Please design the fixed internal gear of a strain wave unit; 5,000 a year. Take z = 0 at the bearing ring's front face, with +z toward the motor.

- Bearing ring: bore 54 H6. M3 threads on a 62 mm circle, in eight groups 45° apart, each at -11.25, 0 and +11.25°. A 1 mm O-ring lies in its face, inside 56.8 mm diameter.
- Four M3 screws, heads 5.5 x 3 mm, hold the gear at the middle of every second group. They must lie below the motor flange, whose face is at z = 7 and whose bore is 70 H7. The host's bolts use the other 20 places.
- Mating gear: 240 teeth, pitch diameter 50.8, tips 51.1, from z = -1.4 to 6.6. It is sprung out 0.25 mm in radius at two places. Flanks 15°, tip arcs 0.5 mm, addendum 0.7 and dedendum 1.25 modules.

We need 242 teeth, 0.003 mm flank play and 87 N m peak. Tooth phase to the bolts is free. Motor and bearing seats must run true to the teeth.

Everything here has to be true to the teeth, so the spigot and the motor pilot are ground in one holding from them. Ductile iron hollow bar suits the ring: it is turned and drilled, and the 242 teeth are broached through the open bore.

The pitch radius is 25.4 + 0.25 = 25.65 mm, where the sprung gear meets it. Tips stand at 25.50 mm, and each gap is 0.003 mm wider than the mating tooth. Full teeth run from z = -2 to 6.4 and cover nearly all of the mating face.

The spigot is 53.995 mm, h5, and 2.5 mm long. The flat face outside it squeezes the O-ring. The 70 h7 pilot is 4 mm long, and the rim behind it is relieved to 69.6 mm, which keeps the ground length short.

All 24 places get 3.5 mm holes. Four have counterbores 6 mm wide and 3.5 mm deep, which sink the screw heads by 0.5 mm.

CAD program (CadQuery, mm):

```python
"""Circular spline."""

from math import asin, cos, pi, radians, sin, tan
import cadquery as cq

EDGE = 0.3                                          # usual chamfer
FINE_EDGE = 0.2                                     # at holes and on thin rings
BOLT_HOLE = 3.5                                     # clearance for M3
PILOT_PLAY = 0.005                                  # off each spigot's diameter, which is ground to h5
INNER_BORE = 54
FLEX_TEETH = 240
SPLINE_TEETH = FLEX_TEETH + 2
PITCH_D = 50.8
MODULE = PITCH_D / FLEX_TEETH
TOOTH_T = pi * MODULE / 2
ADDENDUM, DEDENDUM = 0.7 * MODULE, 1.25 * MODULE
FLANK, TIP_ARC = 15, 0.5                            # double-arc teeth: the flank's angle at the pitch circle, and the arc above it
ROOT_R = (TOOTH_T / 2 - DEDENDUM * tan(radians(FLANK))) / tan(radians(45 - FLANK / 2))   # the roots are fully rounded
CUTTER_REACH = MODULE                               # of the cutter's form above the pitch circle, past the turned tips
FLANK_PLAY = 0.003                                  # backlash is 20 arcsec at most; each cam is paired with its measured bearing and splines
WAVE = 0.25                                         # at the balls: out on the cam's long axis, in on its short one
MESH_R = PITCH_D / 2 + WAVE                         # the teeth engage 0.3 deep over the balls, and clear by 0.2 square to them
SPLINE_TIP_R = MESH_R - ADDENDUM
SPLINE_D, SPLINE_T = 70, 7                          # h7 pilot
SPLINE_PILOT_L, SPLINE_RELIEF_D = 4, 69.6
SPLINE_MOUTH_D, SPLINE_MOUTH_ANGLE = 53.2, 30
SPIGOT_L, SPLINE_LEAD = 2.5, 0.5
SPLINE_PCD, SPLINE_GROUPS, SPLINE_STEP = 62, 8, 11.25
COUNTERBORE_D, COUNTERBORE_DEPTH = 6, 3.5
SPLINE_TURN = 6
CAM_TURN = 136
SPLINE_ANGLES = [360 / SPLINE_GROUPS * k + SPLINE_STEP * side for k in range(SPLINE_GROUPS) for side in (-1, 0, 1)]
SPLINE_SCREW_ANGLES = [360 / SPLINE_GROUPS * k for k in range(1, SPLINE_GROUPS, 2)]
SPLINE_FIRST_GAP = CAM_TURN * (1 - FLEX_TEETH / SPLINE_TEETH) - SPLINE_TURN


def polar(r, angle):
    return r * cos(radians(angle)), r * sin(radians(angle))


def tooth_gap(pitch_r, width, side):
    """One gap on the x axis, of that width on the pitch circle; side is 1 between outer teeth and -1 between inner ones."""
    low = radians(FLANK)
    high = asin(sin(low) + CUTTER_REACH / TIP_ARC)
    mid = (low + high) / 2
    root_x, root_y = pitch_r - side * (DEDENDUM - ROOT_R * (1 - sin(low))), ROOT_R * cos(low) + (width - TOOTH_T) / 2
    mid_x, mid_y = pitch_r + side * TIP_ARC * (sin(mid) - sin(low)), width / 2 + TIP_ARC * (cos(low) - cos(mid))
    tip_x, tip_y = pitch_r + side * CUTTER_REACH, width / 2 + TIP_ARC * (cos(low) - cos(high))
    return (
        cq.Workplane("XY")
        .moveTo(root_x, -root_y)
        .threePointArc((pitch_r - side * DEDENDUM, 0), (root_x, root_y))
        .lineTo(pitch_r, width / 2)
        .threePointArc((mid_x, mid_y), (tip_x, tip_y))
        .lineTo(tip_x, -tip_y)
        .threePointArc((mid_x, -mid_y), (pitch_r, -width / 2))
        .close()
    )


def spline_gap():
    return tooth_gap(MESH_R, TOOTH_T + FLANK_PLAY, -1)


# z = 0 is the face that bears on the inner ring; the spigot lies below it.
r, relief, spigot = SPLINE_D / 2, SPLINE_RELIEF_D / 2, (INNER_BORE - PILOT_PLAY) / 2
step, mouth, bore = SPLINE_T - SPLINE_PILOT_L, SPLINE_MOUTH_D / 2, SPLINE_TIP_R
gap = spline_gap().extrude(SPLINE_T, both=True).val()
gaps = (
    cq.Workplane("XY")
    .polarArray(0, SPLINE_FIRST_GAP, 360, SPLINE_TEETH)
    .eachpoint(lambda loc: gap.moved(loc))
)
spline = (
    cq.Workplane("XZ")
    .polyline([
        (bore + SPLINE_LEAD, -SPIGOT_L), (spigot - EDGE, -SPIGOT_L), (spigot, EDGE - SPIGOT_L), (spigot, 0),
        (relief - FINE_EDGE, 0), (relief, FINE_EDGE), (relief, step - r + relief), (r, step),
        (r, SPLINE_T - EDGE), (r - EDGE, SPLINE_T), (mouth, SPLINE_T),
        (bore, SPLINE_T - (mouth - bore) * tan(radians(SPLINE_MOUTH_ANGLE))), (bore, SPLINE_LEAD - SPIGOT_L)])
    .close()
    .revolve(360, (0, 0, 0), (0, 1, 0))
    .faces(">Z").workplane(origin=(0, 0, SPLINE_T))
    .pushPoints([polar(SPLINE_PCD / 2, angle) for angle in SPLINE_ANGLES])
    .cskHole(BOLT_HOLE, BOLT_HOLE + 2 * FINE_EDGE, 90)
    .faces(">Z").workplane(origin=(0, 0, SPLINE_T))
    .pushPoints([polar(SPLINE_PCD / 2, angle) for angle in SPLINE_SCREW_ANGLES])
    .cskHole(COUNTERBORE_D, COUNTERBORE_D + 2 * FINE_EDGE, 90, COUNTERBORE_DEPTH)
    .cut(gaps)
)

result = spline
```
